An air-control box hangs on the left column of a dispensing robot. Its front, top, bottom and column side exist; the outer side and the back are open. Close both with one removable piece, so that a fitter reaches every hose joint.

Datum: the box's lower front corner at the column.

The box is 196 mm high. Its top, bottom and front edges end 65.6 mm out from the column. At the back, flanges turned in from top and bottom have their outer faces 108.5 mm from the front. They carry M3 threads 16 and 52 mm out from the column, 9.5 and 186.5 mm up. Inside, a gauge clamp reaches 58.5 mm out.

The cover comes off outward, past the pipework. It holds no pressure, but meets hands, knocks and glue. Both pieces are painted. 600 a year.

Two open sides that meet at a corner call for an L: one sheet with one bend. I cut it from 1.5 mm DC01 steel, bend it to 1.2 mm inside radius, tumble the edges and powder coat it.

The side wall is 110 mm deep and ends level with the front of the box; the back wall is 67.1 mm wide. Both are the full 196 mm high. The side's inner face stands 66.5 mm from the column, so a seam of 0.9 mm remains to the box's edges. It takes up the paint, about 0.15 mm, and 0.4° of bending error, but an ordinary 1° moves the side's front edge by 1.9 mm. So the drawing must ask for 89 to 90° between the walls: the side then never gapes, and at worst springs 1.1 mm against the box's front edge, which takes about 30 N. It stays 8 mm clear of the gauge clamp, or 7 mm where it rests on that edge. A knock on the side closes the seam, and the box's edges then carry it.

All four screws are in the back wall, where the flanges are, so the visible side stays plain. With them out, the whole L draws off sideways and opens two faces at once.

CAD program (CadQuery, mm):

```python
"""Air box cover."""

import cadquery as cq

SHEET, BEND_R = 1.5, 1.2
BOX_W = 68
BOX_H = 196
BOX_D = 110
BOX_SEAM = 0.9
BOX_COVER_SCREWS = (36, 9.5)
CLEARANCE = {2.5: 2.9, 3: 3.4, 4: 4.5, 5: 5.5}

BOX_MID = -BOX_W / 2

# Bent sheet, from the outer corner
cover = (
    cq.Workplane("XY")
    .polyline([
        (-BOX_W, BOX_D),
        (-BOX_SEAM, BOX_D),
        (-BOX_SEAM, BOX_D - SHEET),
        (-BOX_W + SHEET, BOX_D - SHEET),
        (-BOX_W + SHEET, 0),
        (-BOX_W, 0),
    ])
    .close()
    .extrude(BOX_H)
)
cover = (
    cover.edges("|Z")
    .edges(cq.selectors.NearestToPointSelector((-BOX_W, BOX_D, BOX_H / 2)))
    .fillet(BEND_R + SHEET)
)
cover = (
    cover.edges("|Z")
    .edges(cq.selectors.NearestToPointSelector((-BOX_W + SHEET, BOX_D - SHEET, BOX_H / 2)))
    .fillet(BEND_R)
)

# Screw holes
cover = (
    cover.copyWorkplane(cq.Workplane("XZ", origin=(BOX_MID, BOX_D, BOX_H / 2)))
    .rarray(BOX_COVER_SCREWS[0], BOX_H - 2 * BOX_COVER_SCREWS[1], 2, 2)
    .circle(CLEARANCE[3] / 2)
    .cutBlind(SHEET)
)

result = cover
```
